As a damper's rod enters its cylinder, oil has to go somewhere. Your piston gives way to it: oil above, a spring and outside air below. 400 knees a year, one in each.

Heights are below the chamber's ceiling. The bore is 24 mm, honed and hard anodised. Oil enters through the ceiling, by holes that begin 3.3 mm from the axis, and must always reach the piston's face. A cap ends the travel with its rim at 24.6; at least 13 mm of travel are needed. The spring is 18 mm outside, stands on a seat at 30, and wants to be 20.8 long when the piston is 4.3 off the ceiling. It presses with 26 to 65 N, so the oil stays at 0.6 to 1.4 bar. For filling, the fitter holds the piston in that position from below, through an 8 mm hole in the cap, with an M3 screw. The piston moves at every step and must neither leak nor stick.

Pressure is tiny, at most 65 N / 452 mm² = 1.4 bar, so friction and tilting decide the shape. I turn it from 7075 and anodise it.

The body is 23.7 mm across and never touches the bore. Two grooves take PTFE guide bands, set as far apart as the height allows, so the piston cannot cock. Between them lies an X-ring of 1.78 mm in a gap of 1.57. That 12 % squeeze seals with little drag.

With its nose the piston is 10.9 mm high, which leaves 24.6 - 10.9 = 13.7 mm of travel. A cup 6 mm deep takes the spring inside that height and gives it its 20.8 mm. About 1.2 mm of wall remains behind the ring's groove.

The nose, 6 mm across and 0.4 high, meets the ceiling inside the oil holes, so oil reaches the whole face. The M3 thread for the filling screw is blind and cannot leak, as long as its 2.5 mm hole is milled flat at the end, as drawn. That leaves 0.9 mm of metal under the nose's face; a drill's 118° point at the same depth would leave only 0.15.

CAD program (CadQuery, mm):

```python
"""Compensator piston. z = 0 is its lower rim, on the spring's side, and z points up to the oil and the ceiling."""

import cadquery as cq

RESERVE_D = 24
RESERVE_PISTON_H = 10.5
RESERVE_NOSE = 0.4
RESERVE_NOSE_D = 6
RESERVE_CUP = 6
RESERVE_SPRING_D = 18
DRAW_THREAD = 3
DRAW_THREAD_L = 3.2
RESERVE_BANDS = [(0.8, 3.4), (7.1, 9.7)]
RESERVE_BAND_D = 21
RESERVE_GROOVE = (4.2, 6.3)
RESERVE_GROOVE_D = 20.86


def groove(r, floor, z0, z1):
    """The corners of a groove in a half section."""
    return [(r, z0), (floor, z0), (floor, z1), (r, z1)]


def rod(d, z0, z1):
    return cq.Workplane("XY", origin=(0, 0, z0)).circle(d / 2).extrude(z1 - z0)


# While the damper is filled and plugged, an M3 draw screw through the cap's vent holds it 4.3 off its top stop
r, top, cup, nose = RESERVE_D / 2 - 0.15, RESERVE_PISTON_H, RESERVE_SPRING_D / 2 + 0.25, RESERVE_NOSE_D / 2
lower, upper = (groove(r, RESERVE_BAND_D / 2, *band) for band in RESERVE_BANDS)
piston = (
    cq.Workplane("XZ")
    .polyline([(cup, 0), (r - 0.3, 0), (r, 0.3), *lower, *groove(r, RESERVE_GROOVE_D / 2, *RESERVE_GROOVE), *upper, (r, top - 0.3),
               (r - 0.3, top), (nose + RESERVE_NOSE, top), (nose, top + RESERVE_NOSE), (0, top + RESERVE_NOSE), (0, RESERVE_CUP),
               (cup, RESERVE_CUP)])
    .close()
    .revolve(360, (0, 0, 0), (0, 1, 0))
    .cut(rod(DRAW_THREAD, RESERVE_CUP, RESERVE_CUP + DRAW_THREAD_L))
    .cut(rod(DRAW_THREAD - 0.5, RESERVE_CUP, RESERVE_CUP + DRAW_THREAD_L + 0.8))
)

result = piston
```
